A flail rotor runs in a bearing at each end. The left one must slide, to take up heat and welding error. This part houses it. Distances run outward along the rotor's axis from the machine's middle, in mm.

- Self-aligning bearing 30 × 62 × 20, nominally at 436 to 456, sliding 3 either way.
- Side plate at 408 to 414 with a 72.4 hole; square flange at 414 to 422 with a 72.2 bore.
- Rotor tube, 80 inside, ending at 390, closed by a disc at 380.
- Shaft 40 in diameter up to 430.
- Snap-in cap: plug 61.9 in diameter and 9.5 long; its 62.6 bead lies 6.5 to 7 behind the rim.
- M6 grease nipple at 428, pointing forward and 30° up.
- Load: 4 kN, turning with the rotor, if a flail pair is lost.
- Long wet grass. 150 a year.

Grass winding round the shaft is the enemy. So the housing is a long sleeve that reaches 6 mm into the rotor tube, with 4 mm of air round it and 4 mm to the disc, of which the rotor's shift can take 3. At its inner end a 43 mm throat leaves 1.5 mm round the shaft. Grease from the nipple fills the 56 mm chamber behind it and pushes dirt out through that gap. A common grease coupler is 15 mm across and needs 7.5 mm beside the nipple's axis. At the brief's 428 the flange would leave 6, so the nipple sits at 429.7, which gives 7.7 mm; the lead engineer is asked to take this place into the brief. Its hole ends at 432.7, 0.3 mm short of the seat's shoulder; at 430 it would touch the shoulder and leave a feather edge beside the ring.

It is turned from S355 tube, 72 mm outside, and bored once the flange is welded on, so the heat cannot spoil the seat. The seat is 62.01 mm, which lets the outer ring slide. Its shoulder lies at 433, the inner end of the travel. The outer end is at 469: the bearing's farthest face at 459 and the cap's 9.5 mm plug leave 0.5 mm.

A 62.9 mm groove just inside takes the cap's bead. Two shallow grooves run round the outside; under them the wall is thinnest, at 4 mm.

The model, in FreeCAD:

```python
"""Floating housing. The left one: the bearing's outer ring slides in an H7 seat.

z runs outward from the machine's middle, x rearward and y up.
"""

import math
import FreeCAD as App
import Part
from FreeCAD import Vector

B2206 = (30, 62, 20)
SEAT_OVER = 0.01
LEAD = 0.5  # lead-in chamfer
HOUSING_D = 72
ROTOR_SEAT = 436
HOUSING_IN = 384
ROTOR_HOUSING_BORE = 56
THROAT_D, THROAT_END, ROTOR_FLOAT, LEFT_HOUSING_END = 43, 400, 3, 469  # the left bearing slides in its housing by ROTOR_FLOAT either way
RINGS, RING_W, RING_DEEP = (440, 448), 2, 1  # the two grooves round the left housing
NIPPLE_Y = 429.7  # a 15 mm grease coupler clears the flange, and the hole ends short of the seat's shoulder
NIPPLE_ANGLE = 150
BEAD_GROOVE = (62.9, -8.3, -6.3)


def steps(*rows):
    """A turned outline from rows (diameter, from z, to z)."""
    return [Vector(d / 2, 0, z) for d, *ends in rows for z in ends]


def half_section(outside, inside):
    """What a turned piece is revolved from: outside and bore, both in rising z."""
    points = [*outside, *inside[::-1]]
    return Part.Face(Part.makePolygon(points + points[:1]))


def end_rims(part):
    """The round edges of both end faces."""
    ends = (part.BoundBox.ZMin, part.BoundBox.ZMax)
    return [e for e in part.Edges if min(abs(e.CenterOfMass.z - z) for z in ends) < 1e-3]


def rotor_housing(outside, shoulder, seat):
    """Its inner end reaches into the rotor tube, so that grass can't wind round the stub, and grease purges the gap at its throat."""
    section = half_section(steps(*outside), steps((THROAT_D, HOUSING_IN, THROAT_END), (ROTOR_HOUSING_BORE, THROAT_END, shoulder), (seat[0][0], shoulder), *seat))
    housing = section.revolve(Vector(0, 0, 0), Vector(0, 0, 1), 360)
    housing = housing.makeChamfer(LEAD, end_rims(housing))
    angle = math.radians(NIPPLE_ANGLE)
    outward = Vector(math.cos(angle), math.sin(angle), 0)
    nipple = Part.makeCylinder(6 / 2, HOUSING_D / 2, outward * (HOUSING_D / 4) + Vector(0, 0, NIPPLE_Y), outward)  # M6, for the grease nipple
    return housing.cut(nipple)


seat, near, far = B2206[1] + SEAT_OVER, *(LEFT_HOUSING_END + z for z in BEAD_GROOVE[1:])
rings = [row for z in RINGS for row in ((HOUSING_D, z), (HOUSING_D - 2 * RING_DEEP, z, z + RING_W), (HOUSING_D, z + RING_W))]

result = rotor_housing([(HOUSING_D, HOUSING_IN), *rings, (HOUSING_D, LEFT_HOUSING_END)], ROTOR_SEAT - ROTOR_FLOAT, [(seat, near), (BEAD_GROOVE[0], near, far), (seat, far, LEFT_HOUSING_END)])
Part.show(result)
```
